Inside a hip drive's drum a motor rotor spins close to a circuit board and loose leads. Design what separates them and carries the board and the drum's cover.

Depths run inward from the drum's outer face; x, y from the hip axis.
- Rotor: radius 32.75 to depth 16.4, then tapering to radius 28.3 at its back face, depth 23.1. A central boss, radius 6.2, reaches 24.4, and its 8 mm magnet 25.4; the board must read it.
- Housing: 69.6 mm bore, depth 3.7 to 9.5; two M2.5 threads at (±14.2, 35.6), faces at 10.5.
- Board: 57 mm across, 1.2 thick, near face at 26, holes of 4.7 at (±24, 0), (0, −24). Three solder joints, 4 mm apart, centred at radius 21.5, 122 degrees from +x toward +y, stand 1 mm toward the rotor.
- Cover: M2.5 × 6 screws on the board-hole axes, heads at 30.9; inside radius 36.3, but open toward +y into a neck, 40 mm wide at the housing's two threads. Leads of 1 mm run between.

Warm, shaken by walking and drops. 10,000 a year.

A cup over the rotor does both jobs: leads stay outside it, and its floor carries the board. I die cast it in A380, which gives thin walls and holds threads that plastic would lose after a few services.

The cup stays 0.6 mm clear of the rotor at side and floor, and the floor is 1.2 mm thick. Its skirt is milled to 69.69 mm and pressed into the 69.6 mm bore, so it sits true without shims. Two ears, 2 mm thick, take the screws that keep it there.

Three posts have shoulders at depth 26 for the board, then go on at 4.5 mm through its holes to 29.2. Tapped M2.5, they let the cover's screws clamp cover and board together.

A 15 mm hole in the middle lets the magnet face the board. A slot of 13.2 × 5.2 lies under the solder joints, because the floor is only 1.1 mm from the board and the tails are 1 mm. Six 10 mm holes take out metal.

CAD program (CadQuery, mm):

```python
"""Driver support. z = 0 is the drum's outer face and z points outward, so a depth of 26 is z = -26. A cup over the rotor, pressed and screwed into the housing. It keeps the leads off the rotor, and its posts carry the driver board and the cover. cast: before its skirt is milled and its posts are tapped."""

import math
import cadquery as cq

DRAFT = 1
CAST_DRAFT = 2.5
STATOR_R = 30
AIR_GAP = 0.35
MAGNET_T = 1.4
IRON_T = 1
ROTOR_R = STATOR_R + AIR_GAP + MAGNET_T + IRON_T
PILOT_R, PILOT_END, SUPPORT_FLOOR, SUPPORT_WALL, SUPPORT_SCREWS, SUPPORT_EAR = 34.8, -3.7, -24.9, 1.2, [(-14.2, 35.6), (14.2, 35.6)], 2
DRIVER_Z = -26
DRIVER_HOLES = [(-24, 0), (24, 0), (0, -24)]
POST_D = 4.5
POST_SEAT = 7.4
POST_END = -29.2
PHASE_ANGLE = 58
PHASE_R = 21.5
PHASE_XS = (4, 0, -4)
PHASE_WINDOW = 5.2
FITTING_Z = -10.5


def tan(degrees):
    return math.tan(math.radians(degrees))


def turned(points, radius):
    """A body of revolution about z from (r, z), its corners below z = -16 rounded."""
    corners = cq.selectors.BoxSelector((1, -30, -1), (40, -16, 1))
    profile = cq.Sketch().polygon([*points, points[0]]).vertices(corners).fillet(radius).reset()
    return cq.Workplane("XZ").placeSketch(profile).revolve(360, (0, 0, 0), (0, 1, 0))


SKIRT_R, SKIRT_END = PILOT_R + 0.045, PILOT_END - 0.2


def support_room():
    floor = SUPPORT_FLOOR + SUPPORT_WALL
    return turned([(0, floor), (28.6, floor), (ROTOR_R + 0.6, -16.7), (PILOT_R - 1, SKIRT_END), (0, SKIRT_END)], 1)


def support_windows():
    plane = cq.Workplane("XY", origin=(0, 0, SUPPORT_FLOOR))
    # keeps the metal off the solder joints of the motor's leads
    slot = (
        plane.moveTo(PHASE_R, 0)
        .slot2D(PHASE_XS[0] - PHASE_XS[-1] + PHASE_WINDOW, PHASE_WINDOW, 90)
        .extrude(SUPPORT_WALL)
        .rotate((0, 0, 0), (0, 0, 1), 180 - PHASE_ANGLE)
    )
    middle = cq.Workplane("XY", origin=(0, 0, SUPPORT_FLOOR)).circle(15 / 2).extrude(SUPPORT_WALL)
    ring = cq.Workplane("XY", origin=(0, 0, SUPPORT_FLOOR)).polarArray(15, 30, 360, 6).circle(10 / 2).extrude(SUPPORT_WALL)
    return [slot, middle, ring]


def support_ear(x, y):
    r = math.hypot(x, y)
    plane = cq.Workplane("XY", origin=(0, 0, FITTING_Z))
    ear = plane.moveTo(r, 0).slot2D(6 + 5.6, 5.6).extrude(-SUPPORT_EAR)
    ear = ear.intersect(plane.circle(r).extrude(-SUPPORT_EAR))
    ear = ear.union(plane.moveTo(r, 0).circle(2.8).extrude(-SUPPORT_EAR))
    ear = ear.cut(plane.moveTo(r, 0).circle(1.4).extrude(-SUPPORT_EAR))
    return ear.rotate((0, 0, 0), (0, 0, 1), math.degrees(math.atan2(y, x)))


cast = False

skirt = [(SKIRT_R + 0.5, FITTING_Z), (SKIRT_R + 0.3, SKIRT_END)] if cast else [(SKIRT_R, FITTING_Z), (SKIRT_R, SKIRT_END - 0.2), (SKIRT_R - 0.2, SKIRT_END)]
support = turned([(0, SUPPORT_FLOOR), (29.3, SUPPORT_FLOOR), (PILOT_R - 0.2, -17.1), (PILOT_R, FITTING_Z), *skirt, (0, SKIRT_END)], 2)
for x, y in SUPPORT_SCREWS:
    support = support.union(support_ear(x, y))
support = support.cut(support_room())

seat_r = (POST_SEAT - 0.4) / 2
post = (
    cq.Workplane("XZ")
    .polyline([
        (0, POST_END),
        (POST_D / 2 - (DRIVER_Z - POST_END) * tan(DRAFT), POST_END),
        (POST_D / 2, DRIVER_Z),
        (seat_r - (SUPPORT_FLOOR - DRIVER_Z) * tan(CAST_DRAFT), DRIVER_Z),
        (seat_r, SUPPORT_FLOOR),
        (0, SUPPORT_FLOOR),
    ])
    .close()
    .revolve(360, (0, 0, 0), (0, 1, 0))
)
for x, y in DRIVER_HOLES:
    support = support.union(post.translate((x, y, 0)))
for window in support_windows():
    support = support.cut(window)
if not cast:
    support = support.cut(cq.Workplane("XY", origin=(0, 0, POST_END)).pushPoints(DRIVER_HOLES).circle(2.5 / 2).extrude(6))

result = support
```
